- Soft skin of a prosthetic index finger. It gives grip and keeps dirt out of the middle joint, and comes off for service without tools.
- Datum: joint axis, x toward the tip, z toward the back.
- Behind the joint: a hard sleeve, 16 x 18 mm with 4 mm corners, whose rear edge lies at x -43; behind that edge, a tube of 14 x 16 mm.
- At the joint: 17.8 mm wide, z ±7.3.
- Fingertip: 13.8 mm wide at x 20, then bent toward the palm, ending at x 44.5, z -12.
- The joint bends 0 to 98 degrees toward the palm, against a weak return spring of 1 to 3 N.
- A knuckle housing ends at x -49; the skin must stay clear of it.
- 100 a year.

The cover has to stretch over the joint and go on like a glove finger, so it is silicone, pressed round a core.

It is 1.4 mm thick at the sides and back of the joint, and about 1.6 mm over the sleeve and at the tip's sides, because it is moulded 3 % tighter than sleeve and tip, so it holds by its own stretch. At the open end a bead 1.5 mm long drops behind the sleeve's rear edge, about 0.9 mm deep, and keeps the cover from creeping off. The cuff is 0.5 mm thicker at its sides, and rounded.

The palm side of the joint is the difficult place. At full bend the palm faces, 7.3 mm from the axis, meet in a corner, so the skin there is 2 x 7.3 mm x tan 49° = 17 mm too long, and a thick wall would jam between the hard parts and fight the drive that bends the joint. So it thins to 0.6 mm and is moulded with a 2.2 mm belly, which makes it fold outward.

Three shallow wrinkles and a nail bed, 0.3 mm deep, mark the end joint and tip.

The model, in build123d:

```python
"""Finger cover medium, drawn from the joint axis.

SIZES, tube and sleeve are measured from the knuckle's spindle, here 54 mm behind that axis and 12 mm nearer the palm.
"""

import functools
import math
from bisect import bisect
from build123d import *

SIZES = {"short": (34, 16.5, "small"), "medium": (39, 9.5, "large"), "long": (43, 8.5, "large")}  # tube's end, cover's start, motor
MOTOR_D = 10
MOTOR_Z = 13.5
MOTOR_FACE = -4
RUN = 0.03
NYLON_RUN = 0.3
BRACKET_W = 11.6
BRACKET_SLOT = 6.8
TONGUE_Z = 9
SIDE_SCREW = (1, 7)
TUBE_W, TUBE_H, TUBE_R, TUBE_Z = 14, 16, 3, 12
CHANNEL_W, CHANNEL_Z, RECESS_X, NOTCH_L, NOTCH_Z, POCKET_R = 10, 7.7, 6.2, 9, 10.5, 2.6  # ways for tendon and leads
RECESS_W, RECESS_Z = BRACKET_W + 0.1, TONGUE_Z + 0.05
END_SCREW_Y = 5
END_SCREW_Z = 18
END_DRILL = 5.6
SEAM_X, SEAM_W, SEAM_DEPTH = 11, 0.4, 0.25  # round the bare stretch of the short tube
SLEEVE_T = 1
LEAD_BOSS, LEAD_BOSS_BACK, STOP_LUG = (2.7, 5.5), 2, (-2.3, 8.5)
GAP = 0.15
LEAD_HOLE_D = 2.4
GROMMET_L = 4
HINGE_L = 15
TANG_PIN_AT, TANG_PIN_D = (-17.3, -6.2), 1.5
FINGER_ROWS = [  # the hard finger under its cover: x, width, palm side, back, corner radius
    (-52, 16, -9, 9, 4), (-12, 16, -9, 9, 4), (-7, 16.8, -8.8, 8.2, 4), (0, 17.8, -7.3, 7.3, 4), (6, 16.8, -7.1, 6.6, 4),
    (12, 14.8, -7.2, 5.6, 4), (20, 13.8, -7.6, 4.4, 4.2), (28, 13.6, -8.8, 2.4, 4.2), (33, 13, -11.4, -0.5, 4.2),
    (38, 12.4, -13.9, -4.9, 3.7), (42, 10, -14.4, -8.2, 2.7), (44.5, 3, -12.8, -11, 0.7)]
COVER_T, CUFF, CUFF_L, CUFF_R = 1.4, 0.5, 7, 1.2
CUFF_BEAD, COVER_STRETCH = 1.5, 0.03  # a bead hooks behind the sleeve, and the cover is moulded so much tighter than sleeve and tip
CREASE_X, CREASE_L, CREASE_T, CREASE_BELLY = 1, 12, 0.6, 2.2  # under the middle joint it is a thin pleat that folds outward
NAIL_X, NAIL, NAIL_DEPTH = 39, (4.6, 4.2), 0.3  # half length and half width
WRINKLES, WRINKLE_W, WRINKLE_Z, WRINKLE_LEAN = (26, 28.2, 30.4), 0.8, -3.5, 20  # across the back of the end joint
LOW = (Align.CENTER, Align.CENTER, Align.MIN)


def between(rows, x):
    """The sizes of a table at x, on curves that pass through its rows and never overshoot them."""
    k = min(max(bisect([r[0] for r in rows], x) - 1, 0), len(rows) - 2)
    step = rows[k + 1][0] - rows[k][0]
    t = (x - rows[k][0]) / step

    def slope(j, i):
        p, q = ((rows[n + 1][i] - rows[n][i]) / (rows[n + 1][0] - rows[n][0]) for n in (max(j - 1, 0), min(j, len(rows) - 2)))
        return 2 * p * q / (p + q) if p * q > 0 else 0

    return [(1 - t) ** 2 * ((1 + 2 * t) * rows[k][i] + t * step * slope(k, i))
            + t * t * ((3 - 2 * t) * rows[k + 1][i] + (t - 1) * step * slope(k + 1, i)) for i in range(1, len(rows[0]))]


def plateau(off, half, power=6):
    """1 in the middle, falling smoothly to 0 beyond half to either side."""
    return 1 / (1 + (off / half) ** power)


def block(x0, x1, y0, y1, z0, z1):
    return Solid.make_box(x1 - x0, y1 - y0, z1 - z0, Plane((x0, y0, z0)))


def cross_hole(at, d):
    """A hole through a finger from side to side."""
    return Solid.make_cylinder(d / 2, 30, Plane((at[0], -15, at[1]), z_dir=(0, 1, 0)))


@functools.cache
def finger_body(start, grow=0.0, cuff=0.0, cover=None):
    """The finger's outer form from start to the tip, grown all round; cover: as the "outside" or the "inside" of its cover."""
    tip = FINGER_ROWS[-1][0]
    count = round((tip - 6 - start) / 3)
    stations = [start + (tip - 6 - start) * k / count for k in range(count)] + [tip - d for d in (6, 4, 2.5, 1.3, 0.5, 0)]
    with BuildPart() as body:
        for x in stations:
            width, palm, back, corner = between(FINGER_ROWS, x)
            ahead = 0.95 * grow * max(1 - (tip - x) / 6, 0) ** 2
            aside, joint = math.sqrt(grow ** 2 - ahead ** 2), plateau(x - CREASE_X, CREASE_L, 10)
            if cover:
                palm -= CREASE_BELLY * max(1 - ((x - CREASE_X) / CREASE_L) ** 2, 0) ** 2
            if cover == "inside":
                palm -= (COVER_T - CREASE_T) * joint
                aside -= COVER_STRETCH * width / 2 * (1 - joint)
            with BuildSketch(Plane.YZ.offset(x + ahead)):
                with Locations((0, (palm + back) / 2)):
                    RectangleRounded(width + 2 * aside + 2 * cuff * plateau(x - start, CUFF_L), back - palm + 2 * aside, corner + aside)
        loft()
    return body.part


def seam_floor():
    with BuildSketch(Plane.YZ.offset(SEAM_X)) as floor:
        with Locations((0, TUBE_Z)):
            RectangleRounded(TUBE_W - 2 * SEAM_DEPTH, TUBE_H - 2 * SEAM_DEPTH, TUBE_R - SEAM_DEPTH)
    return floor.sketch


def tang_pin_at(size):
    """Where the hinge piece is pinned to the tube, from the spindle."""
    return SIZES[size][0] + HINGE_L + TANG_PIN_AT[0], TUBE_Z + TANG_PIN_AT[1]


def make_motor_tube(size):
    end, bottom = SIZES[size][0], TUBE_Z - TUBE_H / 2
    with BuildPart() as tube:
        with BuildSketch(Plane.YZ.offset(MOTOR_FACE)):
            with Locations((0, TUBE_Z)):
                RectangleRounded(TUBE_W, TUBE_H, TUBE_R)
        extrude(amount=end - MOTOR_FACE)
        if size == "short":
            add(block(SEAM_X - SEAM_W, SEAM_X, -TUBE_W, TUBE_W, 0, 2 * TUBE_Z), mode=Mode.SUBTRACT)
            extrude(seam_floor(), -SEAM_W)
        with Locations(MOTOR_AT * Rot(180, 0, 0)):
            CounterSinkHole((MOTOR_D + RUN) / 2, MOTOR_D / 2 + 0.3, counter_sink_angle=90)
        add(block(MOTOR_FACE, end, -CHANNEL_W / 2, CHANNEL_W / 2, bottom, CHANNEL_Z), mode=Mode.SUBTRACT)
        for middle, width, ceiling in ((RECESS_X - 10, RECESS_W, RECESS_Z), (RECESS_X - 10, BRACKET_SLOT, NOTCH_Z),
                                       (end - NOTCH_L + 10, BRACKET_SLOT, NOTCH_Z)):
            with BuildSketch(Plane.XY.offset(bottom)):
                with Locations((middle, 0)):
                    RectangleRounded(20, width, POCKET_R)
            extrude(amount=ceiling - bottom, mode=Mode.SUBTRACT)
        add([cross_hole(SIDE_SCREW, 1.7), cross_hole(tang_pin_at(size), TANG_PIN_D)], mode=Mode.SUBTRACT)
        with BuildSketch(Plane.YZ.offset(end)):
            with Locations((-END_SCREW_Y, END_SCREW_Z), (END_SCREW_Y, END_SCREW_Z)):
                Circle(0.8)
        extrude(amount=-END_DRILL, mode=Mode.SUBTRACT)
    return tube.part


def make_sleeve(size):
    end, start, _ = SIZES[size]
    floor = TUBE_Z - TUBE_H / 2 - GAP
    with BuildPart() as sleeve:
        with BuildSketch(Plane.YZ.offset(start + CUFF_BEAD)):
            with Locations((0, TUBE_Z)):
                RectangleRounded(TUBE_W + 2 * SLEEVE_T, TUBE_H + 2 * SLEEVE_T, TUBE_R + SLEEVE_T)
                RectangleRounded(TUBE_W + 2 * GAP, TUBE_H + 2 * GAP, TUBE_R + GAP, mode=Mode.SUBTRACT)
        extrude(amount=end - start - CUFF_BEAD)
        chamfer(sleeve.faces().sort_by(Axis.X)[0].inner_wires()[0].edges(), 0.3)
        with BuildSketch(Plane.XY.offset(floor)):  # a lug stops in the tube's notch; the hinge piece shuts the sleeve in
            with Locations((end - NOTCH_L / 2, 0)):
                RectangleRounded(NOTCH_L - 2 * GAP, BRACKET_SLOT - 2 * GAP, POCKET_R - GAP)
            with Locations((end, STOP_LUG[0] + 10)):
                Rectangle(30, 20, mode=Mode.SUBTRACT)
        extrude(amount=STOP_LUG[1] - floor)
        with BuildSketch(Plane.YZ.offset(start + LEAD_BOSS_BACK)):  # a boss in the tube's channel holds the leads
            with Locations((LEAD_BOSS[0], LEAD_BOSS[1] - 0.05)):
                Rectangle(4, 4.1)
            with Locations(LEAD_BOSS):
                Circle(LEAD_HOLE_D / 2, mode=Mode.SUBTRACT)
        extrude(amount=GROMMET_L)
        add(cross_hole(tang_pin_at(size), TANG_PIN_D + 2 * NYLON_RUN), mode=Mode.SUBTRACT)  # way in and out for the tang pin
    return sleeve.part


def cover_start(size):
    return SIZES[size][1] - SIZES[size][0] - HINGE_L


@functools.cache
def cover_outside(size):
    """The cover before it is hollowed, with its cuff, the wrinkles of the end joint and the bed of a nail."""
    with BuildPart() as nail:
        with BuildSketch(Plane.XY.offset(-11)):
            with Locations((NAIL_X, 0)):
                Ellipse(*NAIL)
        extrude(amount=14)
        split(bisect_by=Plane((NAIL_X, 0, -9), z_dir=(0.5, 0, 1)))
        with Locations(*[Pos(x, 0, WRINKLE_Z) * Rot(0, WRINKLE_LEAN, 0) for x in WRINKLES]):
            Box(WRINKLE_W, 20, 12, align=LOW)
        add(finger_body(22, COVER_T - NAIL_DEPTH), mode=Mode.SUBTRACT)
    with BuildPart() as outside:
        add(finger_body(cover_start(size), COVER_T, CUFF, "outside"))
        fillet(outside.faces().sort_by(Axis.X)[0].edges(), CUFF_R)
        add(nail.part, mode=Mode.SUBTRACT)
    return outside.part


def cover_room(size):
    """The cover's inside as moulded, with the mouth that its bead leaves."""
    with BuildPart() as room:
        add(finger_body(cover_start(size) + CUFF_BEAD, cover="inside"))
        with BuildSketch(Plane.YZ.offset(cover_start(size) + CUFF_BEAD)):
            RectangleRounded(TUBE_W + GAP, TUBE_H + GAP, TUBE_R)
        extrude(amount=-CUFF_BEAD - 1)
    return room.part


def make_finger_cover(size):
    with BuildPart() as cover:
        add(cover_outside(size))
        add(cover_room(size), mode=Mode.SUBTRACT)
    return cover.part


MOTOR_AT = Pos(MOTOR_FACE, 0, MOTOR_Z) * Rot(0, 90, 0)
tube, sleeve, cover = ({size: make(size) for size in SIZES} for make in (make_motor_tube, make_sleeve, make_finger_cover))

result = cover['medium']
```
